A field robot carries its computer, radios and camera on a shelf in the front of its body. Positions are from the body's centre in mm, x to the left and y forward. The shelf lies on two rails with M4 threads at x ±259, y 190 and 245. It takes a computer (M4 at x -165 ±60, y 245 ±55), a circuit board on M3 standoffs (x 110 ±45, y 250 ±33), two receivers (M4 at x 208 ±35, y 205 and 282), a camera bracket (M4 at x ±22, y 297) and a 40 mm cable grommet at x 0, y 200. Together they weigh 1.3 kg, shake at up to 5 g and are screwed down from above. The camera's aim must not wander. Frame plates reach forward to y 160, lamp leads hang at y 325, the body's sides stand at x ±264, and other leads pass 18 mm below the rails' top. Thirty are needed a year.

Weight is no problem here; sagging is, because the camera's aim depends on the shelf. A flat 2 mm sheet across the 518 mm between the rails would sink about 3 mm under 1.3 kg. With both long edges bent down to 18 mm it sinks about 0.06 mm, and the edges still pass above the leads.

It is 5052-H32, laser-cut and bent. The flanges are 500 mm long and stop short of the rails, while the sheet runs on to 526 mm and lies on them, 1 mm clear of the body's sides. From front to back it measures 155 mm, between the frame plates and the lamp leads.

A 2 mm sheet gives an M4 thread fewer than three turns. The ten unit and bracket screws therefore get 5.4 mm holes for pressed-in nuts, and the board four 4.2 mm holes for pressed-in standoffs. Everything can then be fitted from above. The rail screws pass through 4.5 mm holes.

CAD program (CadQuery, mm):

```python
"""Front shelf, where it sits in the robot: x to the left as in the brief, but y to the rear (the brief's y with its sign turned), and z up from the ground."""

import cadquery as cq


def corners(x, y, centre=(0, 0)):
    """The four points (±x, ±y) about a centre."""
    return [(centre[0] + a * x, centre[1] + b * y) for a, b in ((1, 1), (-1, 1), (-1, -1), (1, -1))]


CLEAR = {3: 3.4, 4: 4.5, 5: 5.5, 6: 6.6, 8: 9, 10: 11, 16: 17.5}
CLINCH = {4: (5.4, 7.9, 2), 6: (8.7, 11, 11)}  # shank, body, height
SHELL_X = 266
SHELL_T = 2
RAIL_W = 10
RAIL_H = 20
LOW_RAIL_Z = 596
RAIL_X = SHELL_X - SHELL_T - RAIL_W / 2
SHELF_Z, SHELF_T, SHELF_Y, SHELF_X, SHELF_FLANGE = LOW_RAIL_Z + RAIL_H / 2, 2, (165, 320), 262, (250, 18)
SHELF_TOP, SHELF_SCREW_Y, GROMMET_Y, GROMMET_HOLE = SHELF_Z + SHELF_T, (190, 245), 200, 40
BRACKET_SCREWS = [(-22, -297), (22, -297)]
STANDOFF_D = 4.2
UNITS = {
    "Computer": ((-165, -245), corners(60, 55)),
    "Satellite receiver": ((208, -282), [(-35, 0), (35, 0)]),
    "Radio receiver": ((208, -205), [(-35, 0), (35, 0)]),
}
CONTROL_AT, CONTROL_SIZE = (110, -250), (100, 76)
BOARD_INSET = 5


def board_screws(centre, size):
    """One at each corner."""
    return corners(size[0] / 2 - BOARD_INSET, size[1] / 2 - BOARD_INSET, centre)


way = -1
shelf_screws = [(x, way * y) for x in (-RAIL_X, RAIL_X) for y in SHELF_SCREW_Y]
shelf_nuts = [(x + a, y + b) for (x, y), screws in UNITS.values() for a, b in screws] + BRACKET_SCREWS

t, (near, far), (half, drop) = SHELF_T, sorted(way * y for y in SHELF_Y), SHELF_FLANGE
depth, middle = far - near, (near + far) / 2

# The bent sheet, with a flange down at the front and the rear
inside = (
    cq.Workplane("XY", origin=(0, middle, SHELF_TOP - drop))
    .box(2 * half, depth - 2 * t, drop - t, centered=(True, True, False))
    .edges("|X and >Z")
    .fillet(t)
)
sheet = (
    cq.Workplane("XY", origin=(0, middle, SHELF_TOP - drop))
    .box(2 * half, depth, drop, centered=(True, True, False))
    .edges("|X and >Z")
    .fillet(2 * t)
    .cut(inside)
)

# The flat between the bends, wide enough to lie on the rails
plate = (
    cq.Workplane("XY", origin=(0, middle, SHELF_Z))
    .rect(2 * SHELF_X + 2, depth - 4 * t)
    .extrude(t)
    .edges("|Z")
    .fillet(6)
)

top = cq.Workplane("XY", origin=(0, 0, SHELF_TOP))
result = (
    sheet.union(plate)
    .copyWorkplane(top)
    .pushPoints(shelf_screws)
    .hole(CLEAR[4])
    .pushPoints(shelf_nuts)
    .hole(CLINCH[4][0])
    .pushPoints(board_screws(CONTROL_AT, CONTROL_SIZE))
    .hole(STANDOFF_D)
    .pushPoints([(0, way * GROMMET_Y)])
    .hole(GROMMET_HOLE)
)
```
